All the air blown onto a chip under test leaves by one outlet in the aluminium ring round the test chamber. Design the spout that leads it through the ring and away to the rear.

The ring is 204 mm across and its chamber 140, lining included. A radial hole of 25 mm runs from one to the other. The lining of the chamber's roof hangs down to 7 mm above the hole's axis. Flow is up to 7.5 litres per second, measured cold, and the air may be anywhere from -70 to +200 °C. Back pressure would lift the head off the board, so keep it under 1 kPa. The ring should not be heated or chilled by the air that leaves, and hands may touch the spout. It carries no load but a knock. 300 a year.

At +200 °C, 7.5 l/s swells to 12 l/s. Through the narrowest bore, 20.4, that is 37 m/s and a dynamic pressure of about 0.5 kPa, or some 0.8 kPa with the loss at its entry. The roof lining covers the top 3 mm of the bore's mouth, a tenth of its area, so the air enters at 41 m/s; that adds less than 0.1 kPa, and the sum stays under 1.

Phenyl silicone stands both temperatures, where ordinary grades stiffen near -60 °C. It insulates the ring from the air and gives way when knocked. The shank is 31 long, one less than the hole, so it never stands out into the chamber. Its wall is about 2 mm, the most that leaves this bore in a 25 hole. Outside, the wall doubles to 4 for 27 mm; the step gives the adhesive a seat. It is flat and the ring is round, so it bears above and below the hole, and the adhesive fills up to 1.1 mm at the sides.

It is moulded in a small two-part tool. The outside tapers both ways from the step, where the tool parts. The bore widens steadily to 21.6, so a single core pulls out at the rear.

Bare, the spout would burn a hand: with air at +200 °C, the outside of its 4 mm wall settles near 125 °C. So a sleeve of silicone sponge is pushed over it, 28 in bore, 10 thick and 37 long, which reaches 10 past the hot rim and stays below about 70 °C outside. It is cut from extruded tube, and a dab of the spout's adhesive keeps it on. It goes on last, since it covers the hole of a spring plunger in the ring. The blast behind it still burns, so a hot-surface sign is stuck on the ring beside it.

The model, in CadQuery:

```python
"""Exhaust spout. Leads the spent air through the ring and away behind the head; z = 0 lies on the ring."""

import cadquery as cq

RING_D = 204
GLASS_BORE = 140
SPOUT_D = 29
SPOUT_OUT = 27  # a sponge sleeve, 28 in bore, 10 thick and 37 long, is pushed over this length
SPOUT_SHANK = 25
SPOUT_BORE = 21


def turn(*profile):
    """Revolves corners (diameter, z) about the z axis."""
    return (
        cq.Workplane("XZ")
        .polyline([(d / 2, z) for d, z in profile])
        .close()
        .revolve(360, (0, 0), (0, 1))
    )


shank = (RING_D - GLASS_BORE) / 2 - 1
spout = turn(
    (SPOUT_BORE - 0.6, -shank),
    (SPOUT_SHANK - 0.3, -shank),
    (SPOUT_SHANK + 0.3, 0),
    (SPOUT_D + 0.3, 0),
    (SPOUT_D - 0.3, SPOUT_OUT),
    (SPOUT_BORE + 0.6, SPOUT_OUT),
)

result = spout
```
